A dust hose comes down from the ceiling to a router's moving carriage, which must hold it clear of the spindle. Distances run from the carriage plate's front face. The plate is 10 mm thick and has one 9 mm hole, open from behind for an M8 screw tightened to about 15 kN. In line with it, the hose's axis is upright at 244 mm; its pipe clip has a boss that ends at 174 mm, with an M8 thread 14 mm deep facing the plate. The carriage jerks the hose at every turn, with up to 100 N sideways. The yearly need is 300.

One hole in the plate and one thread in the clip call for a straight spacer, 174 mm long, with an M8 thread in each end. It is sawn from round 6061 bar, tapped, tumbled and anodised; a folded bracket would need a second screw to stop it turning and bending.

The diameter follows from the foot. A jerk of 100 N at 244 mm makes 24 N m where the bar stands on the plate. A 25 mm foot round a 9 mm hole needs about 7 kN of clamping to stay shut, and the screw gives 15 kN. The bar itself sees only 24,400 / 1,530 = 16 MPa.

Both threads are 18 mm deep. At the plate this takes an M8 x 25 screw, with 15 mm in the thread. At the clip a set screw joins the two threads, so clip and arm can be turned to the hose together before the screw behind the plate locks them.

The model, in CadQuery:

```python
"""Hose arm."""

import cadquery as cq

CELL = 38  # slot pitch
BAR_T = 12
TRACK_T = 5
WHEEL_MID = 12.5
CAR_T = 10
PLATE_IN = BAR_T + TRACK_T / 2 + WHEEL_MID  # from a beam's face to the plate that runs along it
GANTRY_BACK = 350
GANTRY_FACE = GANTRY_BACK + 2 * CELL
CAR_FACE = GANTRY_FACE + PLATE_IN + CAR_T
HOSE_ARM_D = 25
HOSE_D = 100
HOSE_PATH = [(64, 705, 1280), (117, 707, 1410), (126, 707, 1520), (126, 707, 1605), (100, 615, 1713), (42, 440, 1730),
             (-26, 295, 1717), (-108, 245, 1746), (-186, 225, 1850)]
PITCH = {3: 0.5, 4: 0.7, 5: 0.8, 6: 1, 8: 1.25, 12: 1.75}


def blind_threads(body, face, d, depth):
    return body.faces(face).workplane().cboreHole(round(d - PITCH[d], 1), d, depth, depth + 3 * PITCH[d])


CLIP_R, CLIP_BOSS = HOSE_D / 2 + 4, 16
HOSE_ARM_L = HOSE_PATH[2][1] - CLIP_R - CLIP_BOSS - CAR_FACE

arm = cq.Workplane("XY").circle(HOSE_ARM_D / 2).extrude(HOSE_ARM_L)
for face in ("<Z", ">Z"):
    arm = blind_threads(arm, face, 8, 18)

result = arm
```
